A toy's mouth shows speech as three glowing wavy lines, and one of these parts brings the light to each line, 150,000 a year. From the back of a window to the face of the lamp board is 8.5 mm; against the window lies a black mask, 1.5 mm thick, with a slot for each line that is 1.5 mm wide and 37.4 mm long and waves by ±0.8 mm every 14.4 mm. Red and green lamps up to 1.5 mm high stand on the board along the line, and the part must be held by these neighbours alone, without rattling out of place in the post.

Acrylic carries light well and moulds cleanly into a thin blade. The blade follows the slot's wave and is 1.3 mm thick and 36 mm long, so it enters with 0.1 mm to spare on each side. The extra length of the slot takes the stub of a gate at one end, where it does no harm to the lit face.

It is 8.5 mm deep, the full distance from window to board. The two then trap it, and it needs no glue or clip. Toward the board it thins to 1.1 mm, which gives it draft.

The lamps would be crushed by a straight back edge. A gap 2 mm deep and 32 mm long clears them, and leaves a leg of about 2 mm at each end to stand on the board. Light enters along the whole gap, just above the lamps.

The model, in CadQuery:

```python
"""Light guide."""

import math
import cadquery as cq

BOARD = 1.6
WINDOW_Y = 77.6
PANE = 1.5
MOUTH_BOARD_Y = 66
LINE_LONG = 36
LINE_WAVE = (14.4, 0.8)
LINE_THICK = 1.3


def wavy_line(thick, long, z=0):
    pitch, swing = LINE_WAVE
    xs = [long * (k / 20 - 0.5) for k in range(21)]
    upper, lower = ([(x, swing * math.cos(2 * math.pi * x / pitch) + side * thick / 2) for x in xs] for side in (1, -1))
    return (
        cq.Workplane("XY", origin=(0, 0, z))
        .spline(upper)
        .lineTo(*lower[-1])
        .spline(lower[-2::-1], includeCurrent=True)
        .close()
        .val()
    )


GUIDE_DEEP = WINDOW_Y - PANE - MOUTH_BOARD_Y - BOARD


def lamp_gap():
    # Room for the lamps between the two legs of a light guide
    half, low, high = LINE_LONG / 2 - 2, GUIDE_DEEP - 2, GUIDE_DEEP + 1
    wide = half + (high - low) * math.tan(math.radians(3))
    return (
        cq.Workplane("XZ")
        .polyline([(-half, low), (half, low), (wide, high), (-wide, high)])
        .close()
        .extrude(3, both=True)
    )


guide = cq.Solid.makeLoft(
    [wavy_line(LINE_THICK, LINE_LONG), wavy_line(LINE_THICK - 0.2, LINE_LONG - 0.2, GUIDE_DEEP)],
    True,
)

result = cq.Workplane(obj=guide).cut(lamp_gap())
```
